A machine must know whether a basketball lies in its holder. Design the lever that the ball presses, and that works a switch.

Measure from the pivot, along a line that slopes like the ball's rails.
- pivot: a 9.95 mm journal, 6.4 mm long between a shoulder and a clip
- ball: presses down with about 3.6 N, 90 mm out, on a line 10 mm above the pivot's; it may roll back to 43 mm and must still be sensed
- switch: its plunger is underneath, 40 mm out, and trips at 1.5 N
- stop: a fixed 10 mm peg, 45 mm behind the pivot, which has to limit the swing to about 7.5 degrees

Without a ball the switch must stay free. It gets constant light knocks, indoors. 1,000 a year.

With no ball the lever must weigh almost nothing on the switch, so it balances itself. The ball's side is a bar 20 mm wide and 100 mm between its end centres. The tail swells to a disc of 28 mm radius, 45 mm behind the pivot. What is left presses the plunger with about 0.1 N, far below its 1.5 N.

With the ball in place the leverage helps: 3.6 N × 90 / 40 = 8 N. Rolled back to 43 mm, the ball still gives about 4 N.

The tail also holds the stop. A 16 mm eye round the 10 mm peg leaves 3 mm each way, which at 45 mm is 7.6 degrees in all, so one peg ends both directions.

Laser-cut from 6 mm S235, it leaves 0.4 mm of end play on the journal. The pivot hole is finished to 10.05 mm in a jig, and the lever is zinc plated.

CAD program (CadQuery, mm):

```python
"""Ready lever."""

from math import acos, cos, degrees, radians, sin
import cadquery as cq


def sind(angle):
    return sin(radians(angle))


def cosd(angle):
    return cos(radians(angle))


def polar(centre, radius, angle):
    return (centre[0] + radius * cosd(angle), centre[1] + radius * sind(angle))


LEVER_T = 6
LEVER_BORE = 10.05
READY_L = 100
READY_R = 10
READY_TAIL = 45
READY_TAIL_R = 28
READY_EYE = 16


def link(length, root, tip):
    """The outline of a lever along x: two round ends and their tangents."""
    angle = degrees(acos((root - tip) / length))
    return (
        cq.Workplane("XY")
        .moveTo(*polar((0, 0), root, angle))
        .threePointArc((-root, 0), polar((0, 0), root, -angle))
        .lineTo(*polar((length, 0), tip, -angle))
        .threePointArc((length + tip, 0), polar((length, 0), tip, angle))
        .close()
    )


tail = link(READY_TAIL, READY_R, READY_TAIL_R).extrude(LEVER_T).rotate((0, 0, 0), (0, 0, 1), 180)

lever = (
    cq.Workplane("XY")
    .center(READY_L / 2, 0)
    .slot2D(READY_L + 2 * READY_R, 2 * READY_R)
    .extrude(LEVER_T)
    .union(tail)
    .faces(">Z")
    .workplane(origin=(0, 0, 0))
    .hole(LEVER_BORE)
    .faces(">Z")
    .workplane(origin=(0, 0, 0))
    .pushPoints([(-READY_TAIL, 0)])
    .hole(READY_EYE)
)

result = lever
```
